A mower's wheel axle runs in a ball bearing, 25 x 52 x 15, inside a 52 mm bore. The bore ends at a flat steel plate, and the bearing's outer ring stops 16 mm short of it. Something has to fill that gap, or the axle can shift toward the plate whenever the wheel is pushed sideways.

Taking the plate as datum: it has a 44 mm hole on the same axis. Through the gap runs the turning hub of a chain wheel, 40 mm across. The push is 1.57 kN at worst, as a shock, always toward the plate. The space gets grease and some damp.

It goes in by hand after the bearing. Four per machine, 1,200 a year.

A plain ring does this, and its length is the size that matters: 16 mm, since anything missing becomes end play in the axle.

Outside it is 51.9 mm, so it slides into the 52 mm bore by hand and still lies centred. Inside it is 46 mm, which keeps 3 mm all round from the turning hub and rests on the plate outside its 44 mm hole. The section left is 454 mm², so the shock of 1.57 kN gives only 3.5 MPa. Strength decides nothing here.

I turn it from S355 tube, because bar would go mostly into chips. All four edges get a 0.3 mm chamfer, so that no burr holds it off the bearing or the plate. Blackening is enough beside the grease, and hardly changes the length.

The model, in CadQuery:

```python
"""Bearing spacer. z runs along the axle toward the plate, whose face is at z = 97; the bearing's outer ring ends at z = 81."""

import cadquery as cq

PLATE_Y = 97
PLATE_T = 6
CASE_Y = PLATE_Y + PLATE_T
SPACER_L = 7

HUB_Y = CASE_Y + 1
LEG_HUB_NOSE = 16
AXLE_SEAT = HUB_Y - LEG_HUB_NOSE - SPACER_L

result = (
    cq.Workplane("XY", origin=(0, 0, AXLE_SEAT))
    .circle(51.9 / 2)
    .circle(46 / 2)
    .extrude(PLATE_Y - AXLE_SEAT)
    .faces("<Z or >Z")
    .edges()
    .chamfer(0.3)
)
```
